A steam humidifier's mains cable enters at the left rear of its cabinet. A wall must part that corner from the boiling chamber and carry the supply terminals. Heights are from the cabinet's bottom edge, depths from the wall, sides from the centre line.

- Stands between the pan's floor at height 23.2 and the control tray's underside at 298, against the back panel's face 1.2 mm deep.
- The pan's rear lip runs along the back panel up to height 47 and is 1.2 mm thick. Its left lip is as high, with its inner face 128.4 mm left.
- The chamber's rim has a 91 mm radius about a point 20 mm left and 122 mm deep. A latch on its left reaches 102 mm from that point, 20 mm to either side. To come out for descaling, the chamber first moves 10 mm left, off its water union, then forwards.
- Cables rise 114 mm left, 19 and 48 mm deep.
- A terminal block fixes by one M3 screw, 48 mm deep at height 215, on the left face.
- The supply's earth ends on an M4 weld stud, 48 mm deep at height 110, on the same face.
- The cover's side is 132 mm left.
- Warm, damp air; no load beyond the wiring. 1,500 a year.

One folded sheet can do this: 1.21 mm steel, laser cut, welded in and powder coated with the chassis.

The wall runs straight forwards, 100 mm left of centre, to a depth of 62 mm. There it turns 45° outwards and ends about 5 mm short of the cover's side, and 1.2 mm short of the pan's left lip. This closes most of the corner's front, and the bend still clears the chamber's rim by about 9 mm, and by about 2 mm once the chamber has moved left to come out. Continued straight, the wall would run into the rim.

Tabs 17 mm wide turn right at the back, floor and top, giving flat faces for spot welds on all three neighbours. The lower rear corner is notched up to height 49, which passes the pan's lip with 2 mm to spare.

A 4.2 mm hole takes a clinch nut for the terminal block, so its screw goes in from the cable side alone. The earth stud needs no hole and isn't in the program: it is welded on before the coating, with its thread and seat masked.

CAD program (OpenSCAD, mm):

```openscad
// Partition.

$fn = 96;
eps = 0.01;

T = 1.21;
R = 1.6;
BEND = R + T;
CLINCH = 4.2; // shank
BOTTOM = 22;
FLOOR = BOTTOM + T;
PAN_LIP = 25;
// partition
WALL_X = -100;
WALL_KNEE = -62;
WALL_WING = 26;
TAB = 16;
TRAY_Z = 298;
BLOCK = [WALL_X - T, -48, 215];

low = FLOOR + BEND;
high = TRAY_Z - BEND;
knee = WALL_KNEE - T * tan(22.5);
wing_x = WALL_X - T - WALL_WING;
wing_y = WALL_KNEE - WALL_WING;
slant = T / sqrt(2);

function unit(v) = v / norm(v);

// points of an arc of radius r that rounds corner p between a and b
function arc(a, p, b, r) =
    let (
        u = unit(a - p),
        v = unit(b - p),
        half = acos(u * v) / 2,
        centre = p + unit(u + v) * r / sin(half),
        from = p + u * r / tan(half) - centre,
        start = atan2(from.y, from.x),
        turn = sign(v.x * u.y - v.y * u.x) * (180 - 2 * half),
        steps = ceil($fn * abs(turn) / 360)
    )
    [for (i = [0 : steps])
        centre + r * [cos(start + turn * i / steps), sin(start + turn * i / steps)]];

// polygon with corners given as [x, y, radius]
module rounded_polygon(corners) {
    n = len(corners);
    xy = [for (c = corners) [c.x, c.y]];
    polygon([
        for (i = [0 : n - 1])
            each corners[i].z == 0
                ? [xy[i]]
                : arc(xy[(i + n - 1) % n], xy[i], xy[(i + 1) % n], corners[i].z)
    ]);
}

// upright sheet with a flange along one side and a slanted wing along the other
module wall() {
    translate([0, 0, low])
        linear_extrude(high - low)
            rounded_polygon([
                [WALL_X + TAB, -T, 0],
                [WALL_X - T, -T, BEND],
                [WALL_X - T, WALL_KNEE, R],
                [wing_x, wing_y, 0],
                [wing_x + slant, wing_y - slant, 0],
                [WALL_X, knee, BEND],
                [WALL_X, -2 * T, R],
                [WALL_X + TAB, -2 * T, 0],
            ]);
}

// tabs at the floor and at the tray, folded from the same sheet
module tabs() {
    translate([0, -20, 0])
        rotate([90, 0, 0])
            linear_extrude(-20 - (WALL_KNEE + 6))
                rounded_polygon([
                    [WALL_X + TAB, TRAY_Z, 0],
                    [WALL_X - T, TRAY_Z, BEND],
                    [WALL_X - T, FLOOR, BEND],
                    [WALL_X + TAB, FLOOR, 0],
                    [WALL_X + TAB, FLOOR + T, 0],
                    [WALL_X, FLOOR + T, R],
                    [WALL_X, TRAY_Z - T, R],
                    [WALL_X + TAB, TRAY_Z - T, 0],
                ]);
}

difference() {
    union() {
        wall();
        tabs();
    }

    translate([WALL_X - 5, -6, BOTTOM])
        cube([TAB + 5 + eps, 6, PAN_LIP + 2]);

    translate(BLOCK)
        rotate([0, 90, 0])
            cylinder(d = CLINCH, h = 8, center = true);
}
```
